Please design the panel that closes the rear of a robot's base and carries all its connectors.

The base's rear face is 184 mm wide, straight up to a height of 209, and 225 high in the middle. Its M4 threads lie 84 mm each side of the centre at heights of 12, 79 and 150, 78 each side at 208, and on the centre at 12 and 214.

To be fitted, as window and pitch of the M3 screws: stop socket 11 x 40, 47; I/O socket 10 x 60, 67; port block 17 x 80, 88; mains inlet 32 x 24, 42. Then a pendant socket M22 with a flat 10 mm from its axis, six M4 indicators, and a card slot behind a blank of 28 x 68 with screws 58 apart. A mains plug cover (two M3: seen from outside, one 10 mm right of the inlet's centre and 27 above it, the other 19 left and 27 below), a cord clamp (one M3) and an earth stud also go on it. Plugs are pushed in by hand. 1,500 a year.

Almost everything here is a hole, so it is a flat laser-cut blank: 1.5 mm steel, tumbled and zinc-plated. A press tool for so many windows wouldn't pay at 1,500 a year.

The panel is 180 mm wide and 215 high, 2 mm inside the casting at each side, with its upper corners cut off to follow the roof. Ten screws hold the edge, so it doesn't spring when a plug is pushed in.

Mains inlet and card slot sit low, and the signal sockets higher up. Windows are 0.4 mm larger than their sockets. The pendant's hole has a flat too, so the socket can't turn when its nut or plug is tightened.

The sheet is too thin for good M3 threads. The blank, the plug cover and the cord clamp therefore screw into five pressed-in nuts, in holes of 4.2 mm. A pressed-in stud takes the earth wire.

CAD program (build123d, mm):

```python
"""Connector plate."""

import math
from build123d import *

BASE_R = 92
BASE_EAVES = 209
BASE_TOP = 225
CLEAR = {3: 3.4, 4: 4.5, 5: 5.5}
PANEL_EARTH_AT = (-62, 92)
SHEET = 1.5
REAR_SCREWS = [(12, 84), (79, 84), (150, 84), (208, 78), (214, 0), (12, 0)]  # height, distance from the centre
SOCKETS = {"Emergency socket": (-27, 173, 11, 40, 47, 6), "IO socket": (-25, 108, 10, 60, 67, 8), "Port block": (-4, 148, 17, 80, 88, 2)}  # D-sub 25 first
PENDANT_AT, PENDANT_THREAD, INLET_AT, INLET_WINDOW, INLET_PITCH = (-60, 150), 22, (-49, 50), (32, 24), 42  # IEC 60320 C20
PENDANT_FLAT = 10
LED_SPOTS = [(37, 92), (37, 105), (50, 92), (50, 105), (50, 117), (50, 130)]
BLANK_AT, BLANK_SIZE, BLANK_PITCH, CORD_CLIP_AT = (-6, 56), (28, 68), 58, (-60, 112)
HOOD_SCREWS = [(10, 27), (-19, -27)]


def both(points):
    """Each point, and its mirror image across the first axis."""
    return [(u, side * v) for u, v in points for side in ((1, -1) if v else (1,))]


def spot(plane, u, v, w=0):
    """The same plane with its origin at u, v, w."""
    return Plane(plane.from_local_coords((u, v, w)), x_dir=plane.x_dir, z_dir=plane.z_dir)


def rod(d, z0, z1, at=Plane.XY):
    return Solid.make_cylinder(d / 2, z1 - z0, at.offset(z0))


def profile(corners):
    """A flat face through corners (u, v), or (u, v, radius)."""
    points, rounds, edges = [Vector(c[0], c[1]) for c in corners], [], []
    for k, (c, p) in enumerate(zip(corners, points)):
        back, on = (points[k - 1] - p).normalized(), (points[(k + 1) % len(points)] - p).normalized()
        half = math.radians(back.get_angle(on)) / 2
        rounds.append([p] if len(c) == 2 else [p + back * (c[2] / math.tan(half)), p + (back + on).normalized() * (c[2] / math.sin(half) - c[2]), p + on * (c[2] / math.tan(half))])
    for arc, following in zip(rounds, rounds[1:] + rounds[:1]):
        if len(arc) > 1:
            edges.append(Edge.make_three_point_arc(*arc))
        if (following[0] - arc[-1]).length > 1e-5:
            edges.append(Edge.make_line(arc[-1], following[0]))
    face = Face(Wire(edges))
    return face if face.normal_at().Z > 0 else -face


REAR_SPOTS = [(y, z) for z, y in both(REAR_SCREWS)]


def through(d, spots, at=Plane.XY, deep=5):
    """Plain holes in the part that is being built."""
    add([rod(d, -deep, deep, spot(at, u, v)) for u, v in spots], mode=Mode.SUBTRACT)


def pair(pitch, u=0, v=0):
    return [(u, v + pitch / 2), (u, v - pitch / 2)]


CLINCH_SHANK = 4.2
PANEL_NUTS = pair(BLANK_PITCH, *BLANK_AT) + [(INLET_AT[0] + u, INLET_AT[1] + v) for u, v in HOOD_SCREWS] + [CORD_CLIP_AT]

edge = BASE_R - 2
with BuildPart() as part:
    half = [(edge, 5, 3), (edge, BASE_EAVES, 6), (edge - 11, BASE_TOP - 5, 6)]
    extrude(profile(half + [(-u, v, r) for u, v, r in half[::-1]]), SHEET)
    with BuildSketch():
        for y, z, wide, high, pitch, nose in SOCKETS.values():
            with Locations((y, z)):
                RectangleRounded(wide + 0.4, high + 0.4, 1)
                with Locations(*pair(pitch)):
                    Circle(CLEAR[3] / 2)
        with Locations(INLET_AT):
            RectangleRounded(INLET_WINDOW[0] + 0.4, INLET_WINDOW[1] + 0.4, 1)
            with PolarLocations(INLET_PITCH / 2, 2):
                Circle(CLEAR[3] / 2)
        with Locations(BLANK_AT):
            RectangleRounded(BLANK_SIZE[0] - 10, BLANK_PITCH - 12, 2)
        with Locations(PENDANT_AT):
            Circle(PENDANT_THREAD / 2 + 0.2)
            with Locations((0, PENDANT_FLAT + 0.2)):
                Rectangle(PENDANT_THREAD, 2, align=(Align.CENTER, Align.MIN), mode=Mode.SUBTRACT)  # the flat keeps the socket from turning
        with Locations(*REAR_SPOTS, *LED_SPOTS):
            Circle(CLEAR[4] / 2)
    extrude(amount=SHEET, mode=Mode.SUBTRACT)
    through(CLINCH_SHANK, PANEL_NUTS)
    through(4, [PANEL_EARTH_AT])  # flush earth stud

result = part.part
```
